Each axle end of a tracked robot drives two rubber belts side by side. Two of these wheels sit back to back on one hub, one for each belt. One design should serve both positions.

Measured from the plane where the two meet:
- Hub: 49.84 mm pilot and a 98 mm flange 6 mm away. Six M6 screws on an 80 mm circle pass through both wheels into the flange.
- Belts: from 4.5 to 58.5 mm, inner face at radius 127 mm, 18 cogs a turn. Cogs are 8 mm high, 25 mm long at the foot and 20 at the top.
- Cogs on one belt run from 6.5 to 56.5 mm and it tends to walk toward the meeting plane. Cogs on the other run from 19.5 to 43.5 mm.
- A flat ring is screwed to the outer wheel's far end by three M4 on a 232 mm circle.

Belt pull reaches 1.9 kN. Mud gets everywhere. 400 a year.

Eight go on every robot, so weight counts, and the belts are rubber: aluminium 6061-T6 is hard enough. I turn the wheel as a cup, then mill teeth and holes.

The web is 6 mm thick and lies at the meeting plane, so two webs fill the hub's 12 mm of pilot. The cup's rim, 111 mm in inner radius, carries 18 teeth out to 127 mm. Gaps go down to 116.7 mm, which leaves 2.3 mm under a cog. If one tooth took all 1.9 kN at its tip, its 13 mm root would see about 13 MPa over 50 mm of cog, and 27 MPa over the other belt's 24 mm. 6061-T6 bears both easily.

A rib 5 mm wide at full radius closes the tooth gaps at the web. It stops the wide cogs, 1.5 mm away, when that belt walks inward.

Six 50 mm holes in the web let mud out. The three M4 threads lie under teeth; under a gap they would break through the rim. Every wheel gets them, so there is only one kind.

The part in CadQuery (millimetres):

```python
"""Sprocket. Two of them stand back to back, the webs together at z = 0."""

import math
import cadquery as cq

PITCH = {3: 0.5, 4: 0.7, 5: 0.8, 6: 1.0, 8: 1.25, 12: 1.5, 20: 2.5, 22: 1.5}  # M12 and M22 are fine threads
CLEAR = {3: 3.4, 4: 4.5, 5: 5.5, 6: 6.6, 8: 9.0}  # ISO 273
TRACK_W = 54
FLIPPER_TRACK_OUT, MAIN_TRACK_OUT = 163, 226
SPROCKET_TEETH, SPROCKET_R, SPROCKET_ROOT, SPROCKET_RIM, SPROCKET_WEB = 18, 127, 117.5, 111, 6
SPROCKET_MID = (FLIPPER_TRACK_OUT + TRACK_W + MAIN_TRACK_OUT) / 2
SPROCKET_W = SPROCKET_MID - FLIPPER_TRACK_OUT
SPROCKET_RIB = 5
SPROCKET_PCD = 80
SPROCKET_PILOT = 50
GUIDE_PCD = 232


def holes(z, pcd, count, d, depth):
    """Cutters for a ring of holes down from the height z."""
    return cq.Workplane("XY", origin=(0, 0, z)).polarArray(pcd / 2, 0, 360, count).circle(d / 2).extrude(-depth)


def sprocket_outline():
    corners = []
    root = math.sqrt(SPROCKET_ROOT ** 2 - 6.5 ** 2)
    for k in range(SPROCKET_TEETH):
        a = 2 * math.pi * k / SPROCKET_TEETH
        for x, y in ((root, -6.5), (SPROCKET_R - 0.1, -3), (SPROCKET_R - 0.1, 3), (root, 6.5)):
            corners.append((x * math.cos(a) - y * math.sin(a), x * math.sin(a) + y * math.cos(a)))
    return corners


teeth = (
    cq.Workplane("XY")
    .polyline(sprocket_outline())
    .close()
    .extrude(SPROCKET_W)
    .edges("|Z")
    .filter(lambda e: math.hypot(e.Center().x, e.Center().y) < SPROCKET_ROOT + 1)
    .fillet(6.5)
)

bore = (
    cq.Workplane("XZ")
    .polyline([
        (0, 0),
        (SPROCKET_PILOT / 2, 0),
        (SPROCKET_PILOT / 2, SPROCKET_WEB),
        (SPROCKET_RIM - 2, SPROCKET_WEB),
        (SPROCKET_RIM, SPROCKET_WEB + 2),
        (SPROCKET_RIM, SPROCKET_W),
        (0, SPROCKET_W),
    ])
    .close()
    .revolve(360, (0, 0, 0), (0, 1, 0))
)

sprocket = (
    teeth
    .union(cq.Workplane("XY").circle(SPROCKET_R).extrude(SPROCKET_RIB))
    .cut(bore)
    .cut(holes(SPROCKET_WEB, SPROCKET_PCD, 6, CLEAR[6], SPROCKET_WEB))
    .cut(holes(SPROCKET_WEB, 156, 6, 50, SPROCKET_WEB))  # lets mud out
    .cut(holes(SPROCKET_W, GUIDE_PCD, 3, 4, 10))
    .cut(holes(SPROCKET_W, GUIDE_PCD, 3, 4 - PITCH[4], 10 + 2.5 * PITCH[4]))
)

result = sprocket
```
